Close the top of a robot's head. Under the cover, a laser scanner hangs from a bridge and looks out below it, so the cover itself need not let light through. It has to take knocks when the robot falls.

Measure from the centre of the cover's foot, X forward. The foot stands in an oval recess with half axes of 80.2 and 63.2 mm, on a ledge whose inner edge has half axes of 77 and 60. Nothing else holds it. The bridge is 48 long and 74 wide, with its top 32 above the foot. Four screw heads stand 3 higher, at x = ±18, y = ±24. The robot works outdoors, in sun and dry air up to 30 °C. One per robot, 100 a year.

An arched shell takes knocks well for its weight, and the oval recess gives its plan. The dome is half an ellipsoid, 160 mm long and 126 wide, which leaves 0.2 all round for the joint. It is glued in, so it needs no screws through the skin.

A full round section would be 63 high. I flatten it to 80%, 50.4 mm, because the bridge needs no more. The tight place is the bridge's corner at x = 24, y = 37. There the inside is at 0.8 x 61 x √(1 - (24/78)² - (37/61)²) = 35.8 mm, which is 3.8 above the bridge.

The wall is 2 mm at the foot, where it stands fully on the ledge, and 1.6 at the top. It is printed from PA12, a tough nylon. The shell is open below, so the powder falls out.

The part in CadQuery (millimetres):

```python
"""Head dome. It lies where it sits on the robot: the centre of its foot is at x = 33, y = 0, z = 694."""

import cadquery as cq

COVER_WALL = 2
HEAD_X = 33
HEAD_LONG = 80
HEAD_HALF = 63
DOME_Z = 698
DOME_RISE = 0.8


def half_ellipsoid(grow):
    """The upper half of the head outline turned about its long axis, with its foot at z = 0."""
    return (
        cq.Workplane("XY")
        .moveTo(HEAD_X + HEAD_LONG + grow, 0)
        .ellipseArc(HEAD_LONG + grow, HEAD_HALF + grow, 0, 180)
        .close()
        .revolve(180, (0, 0, 0), (1, 0, 0))
    )


dome = half_ellipsoid(0).cut(half_ellipsoid(-COVER_WALL))

flatten = cq.Matrix([[1, 0, 0, 0], [0, 1, 0, 0], [0, 0, DOME_RISE, 0]])
result = cq.Workplane(obj=dome.solids().val().transformGeometry(flatten)).translate((0, 0, DOME_Z - 4))
```
